- Two per flow controller, 6,000 a year. The front one carries an upright circuit board, the rear one a sheet cover, so that no force on either reaches the sensor between them.
- Datum: centre of its foot on the gas block, x along the block, mm.
- Block: M3 threads at x ±14.5, 7 deep.
- Board: 1.6 thick, holes for M3×6 screws at x ±9, z 15. Its lower edge is at z 10.6.
- Cover: 0.8 wall, M3×6 screws at the same places. It is lowered over the bracket from above, and its inner wall is flat only over x ±17.3.
- Room across: 5.85 in front, between board and cover; 6.25 at the rear, between sensor and cover.
- Load: 40 N down on the board, when a cable socket is pushed on.
- Screws are driven from above, before the cover goes on.

Board and cover use the same hole pattern, so one shape can do both jobs. A thickness of 5.6 mm fits the tighter space in front, and gives a 6 mm screw thread without letting it come through.

I saw the piece from an extruded 6063 flat whose upper edges already carry 1 mm chamfers. They lead the cover on. Cut to 34.5 mm, it ends just before the cover's corners curve in.

Milling both ends down to 6 mm leaves two ears and a post 23 mm wide and 24 mm high. M3×10 screws through the ears reach 4 mm into the block, and their heads clear the post by 0.25 mm. The post's threaded holes are at x ±9, z 15.

The 40 N push acts 3.6 mm off the bracket's middle, a moment of only 0.14 N·m. The parts are tumbled and left bare.

The model, in OpenSCAD:

```openscad
// Bracket.

$fn = 96;

M3 = 3;
M3_CLEAR = 3.4;
BRACKET_L = 34.5;
BRACKET_T = 5.6;
BRACKET_EAR = 6;
POST_L = 23;
POST_H = 24;
POST_LEAD = 1;
EAR_X = 14.5;
POST_HOLES = [[-9, 15], [9, 15]];
eps = 0.01;

module post() {
    rotate([90, 0, 90])
        linear_extrude(POST_L, center = true)
            polygon([
                [-BRACKET_T / 2, 0],
                [BRACKET_T / 2, 0],
                [BRACKET_T / 2, POST_H - POST_LEAD],
                [BRACKET_T / 2 - POST_LEAD, POST_H],  // leads the cover on
                [-BRACKET_T / 2 + POST_LEAD, POST_H],
                [-BRACKET_T / 2, POST_H - POST_LEAD]
            ]);
}

module ears() {
    translate([-BRACKET_L / 2, -BRACKET_T / 2, 0])
        cube([BRACKET_L, BRACKET_T, BRACKET_EAR]);
}

module bracket() {
    difference() {
        union() {
            post();
            ears();
        }
        for (x = [-EAR_X, EAR_X])
            translate([x, 0, -eps])
                cylinder(d = M3_CLEAR, h = BRACKET_EAR + 2 * eps);
        for (p = POST_HOLES)
            translate([p[0], 0, p[1]])
                rotate([90, 0, 0])
                    cylinder(d = M3, h = BRACKET_T + 2 * eps, center = true);
    }
}

bracket();
```
